A coreless motor in a palm-sized aircraft's servo drives its output screw through a single pair of gears; this is the motor's gear. Positions are from the free end of the motor shaft, in mm.

- Shaft: 0.6 across, with a flat 0.22 from its axis that runs from the end to 1.67. The motor's bush begins at 2.1 and must stay clear.
- Mating gear: acetal, 36 teeth, module 0.18, 20°, profile shift -0.5, tip 6.84, root 5.9. Its centre is 4.0 away. Its rim spans 0.4 to 1.2 and drifts 0.1 either way.
- Ratio 4.5 to 1, driving in both directions.
- The gear is already on the shaft when the motor is fitted, and passes through a 2.62 bore.
- Torque 0.3 mN·m at stall; 78,000 rpm running free.
- 200,000 a year, with no glue on the line.

With only 8 teeth, a standard profile would be undercut at the root. A shift of +0.5 thickens the teeth. The tip circle is 1.94 mm, which still passes the 2.62 mm bore. At stall the tooth force is 0.3/0.72 = 0.42 N, about 9 MPa at the root over the 0.8 mm rim.

Nylon is strong enough for that and is unlike the acetal it runs on. Teeth and bore are moulded in one steel, because any runout would be felt at 78,000 rpm.

The root circle leaves only 0.22 mm of wall round the bore, too little for a heavy press fit. So the work is divided: a flat takes the torque, the 0.58 mm bore centres the gear lightly, and three small crush ribs grip the shaft by 0.1 mm to keep it on.

At 1.7 mm long it covers the mating rim through all its drift. A chamfer at the motor end guides the shaft in.

The model, in CadQuery:

```python
"""Pinion. Along z from its outer face, which sits 0.05 in from the shaft's free end; the bore's flat takes the motor's torque, and its ribs keep it on the shaft."""

import math
import cadquery as cq

LEAD_IN = 0.08
RIBS = 3  # crush ribs in the bore
MODULE, PRESSURE_ANGLE = 0.18, 20
TOOTH_R = 0.05
PINION_TEETH, PINION_SHIFT, PINION_D, PINION_L = 8, 0.5, 1.94, 1.7
PINION_ROOT = 1.02
PINION_BORE, PINION_GRIP, PINION_RIB = 0.58, 0.5, 0.14  # a light press that centres it; three crush ribs grip the shaft by 0.1
SHAFT_D = 0.6
SHAFT_FLAT = 0.22


def lead_in(bore, at, into, size=LEAD_IN):
    """The cone that breaks the mouth of a bore."""
    return cq.Solid.makeCone(bore / 2 + size, bore / 2, size, cq.Vector(*at), cq.Vector(*into))


def ribbed_bore(bore, grip, rib, angle, length):
    """A bore with round crush ribs that stand in to the grip's diameter."""
    ribs = (
        cq.Workplane("XY")
        .polarArray((grip + rib) / 2, angle, 360, RIBS)
        .circle(rib / 2)
        .extrude(length)
    )
    return cq.Workplane("XY").circle(bore / 2).extrude(length).cut(ribs)


def gear(teeth, shift, tip_d, root_d, length):
    """Involute teeth, the first one on +x."""
    pressure = math.radians(PRESSURE_ANGLE)
    pitch_r = MODULE * teeth / 2
    base_r, root_r, tip_r = pitch_r * math.cos(pressure), root_d / 2, tip_d / 2
    thickness = MODULE * (math.pi / 2 + 2 * shift * math.tan(pressure))

    def polar(r, angle):
        return r * math.cos(angle), r * math.sin(angle)

    def flank(r, side, turn):
        roll = math.acos(min(base_r / r, 1))
        angle = turn + side * (thickness / (2 * pitch_r) + math.tan(pressure) - pressure - math.tan(roll) + roll)
        return polar(r, angle)

    radii = [base_r + (tip_r - base_r) * (k / 4) ** 1.5 for k in range(5)]
    step = 2 * math.pi / teeth
    profile = cq.Workplane("XY").moveTo(*flank(root_r, -1, 0))
    for turn in (k * step for k in range(teeth)):
        profile = (
            profile.lineTo(*flank(base_r, -1, turn))
            .spline([flank(r, -1, turn) for r in radii[1:]], includeCurrent=True)
            .threePointArc(polar(tip_r, turn), flank(tip_r, 1, turn))
            .spline([flank(r, 1, turn) for r in radii[-2::-1]], includeCurrent=True)
            .lineTo(*flank(root_r, 1, turn))
            .threePointArc(polar(root_r, turn + step / 2), flank(root_r, -1, turn + step))
        )
    return (
        profile.close()
        .extrude(length)
        .edges("|Z")
        .filter(lambda e: math.hypot(e.Center().x, e.Center().y) < root_r + 1e-4)
        .fillet(TOOTH_R)
    )


teeth = gear(PINION_TEETH, PINION_SHIFT, PINION_D, PINION_ROOT, PINION_L)
flat = cq.Workplane("XY", origin=(SHAFT_FLAT, 0, 0)).box(SHAFT_D, SHAFT_D, PINION_L, centered=(False, True, False))
bore = ribbed_bore(PINION_BORE, PINION_GRIP, PINION_RIB, 180, PINION_L).cut(flat)

result = teeth.cut(bore).cut(lead_in(SHAFT_D, (0, 0, PINION_L), (0, 0, -1)))
```
